- Shows an inductive switch that a moving carriage has reached its home position. One serves on each of two axes.
- It sits on the back of the carriage's aluminium plate. Datum: the plate's end edge.
- Two M3 threads, 6 mm deep, lie 6 and 16 mm in from that edge.
- The switch is 18 mm square, in line with these threads. Its face lies 4 mm behind the plate's back.
- At home, the switch's centre is 12 mm beyond the edge on one axis and 4.5 mm on the other.
- Rated sensing distance: 4 mm on steel, much less on aluminium.
- No load but its own weight; speeds up to 200 mm/s.

The switch would hardly see the aluminium plate at 4 mm, so the target must be steel and come closer. A 1.5 mm sheet on the plate's back leaves a gap of 2.5 mm, well inside the rated distance. The heads of M3 button screws stand 1.65 mm proud of it and still clear the switch's face by 0.85 mm; a cap screw's 3 mm head would strike it.

Reach follows from the farther switch. The flag stands 14 mm past the plate's edge, 2 mm beyond that switch's centre. On the other axis the same piece covers the face's whole length, so one part serves both.

It is 36 x 16 mm, nearly as wide as the switch, with 2 mm corners. Two 3.4 mm holes stop it from turning. It stays flat, so there is no bend to set the gap wrong.

DC01 sheet is laser cut, tumbled to take off the burr, and zinc plated.

CAD program (OpenSCAD, mm):

```openscad
// Home flag. The origin is the middle of the side that faces the switch; the plate's end edge lies at x = 4, its back at z = 1.5.

$fn = 96;
eps = 0.01;

CLEARANCE = 3.4; // M3

FLAG_L = 36;
FLAG_W = 16;
FLAG_T = 1.5;
FLAG_R = 2;
FLAG_SCREWS = [-12, -2];

module flag_outline() {
    offset(r = FLAG_R)
        square([FLAG_L - 2 * FLAG_R, FLAG_W - 2 * FLAG_R], center = true);
}

// Clearance holes for screws; the flag's button heads stand proud.
module screws() {
    for (x = FLAG_SCREWS)
        translate([x, 0, -eps])
            cylinder(d = CLEARANCE, h = FLAG_T + 2 * eps);
}

module home_flag() {
    difference() {
        linear_extrude(height = FLAG_T)
            flag_outline();
        screws();
    }
}

home_flag();
```
